Eight standoffs per machine, 1,200 a year, hold the two end covers of a laboratory robot's upper housing. Each cover is an acrylic pane with a plastic ring round it, up to 7 kg, and hangs on four of them. The pane's inner face lies 44.5 mm outside a 12 mm aluminium end plate, parallel to it. The pane may not be drilled, and an M5 x 20 button-head screw comes through the plate from inside the machine. Covers come off for service, indoors at 15 to 30 °C.

The pane can't be drilled, so the standoff needs a broad face for adhesive at one end and a thread at the other. I saw it from 20 mm aluminium bar, face it to 44.5 mm and tap one end. Facing matters: studs of unequal length would bend the pane when the screws are tightened.

The bond sets the diameter. Each stud carries 7 x 9.81 / 4 = 17 N at 44.5 mm from the plate. If the bond took that whole moment, it would see 17 x 44.5 / 785 mm³ = 1 MPa at its edge. A 10 mm stud would see eight times as much.

The screw leaves 20 - 12 = 8 mm for the stud, 1.6 times its diameter, which is ample in aluminium for a cover that comes off now and then. The hole is 15 mm deep, so the screw clamps the plate before it reaches the bottom.

The model, in CadQuery:

```python
"""Upper stud."""

import cadquery as cq

SEAM = 935
CAP = 65
CAP_WALL = 3.5
END_PANE = 5
PANE_X = SEAM + CAP - CAP_WALL - END_PANE
STUD_TAP = 15
END_PLATE = 12

long = PANE_X - SEAM - END_PLATE

stud = (
    cq.Workplane("XY")
    .circle(20 / 2)
    .extrude(-long)
    .cut(cq.Workplane("XY").circle(5 / 2).extrude(-STUD_TAP))
)

result = stud
```
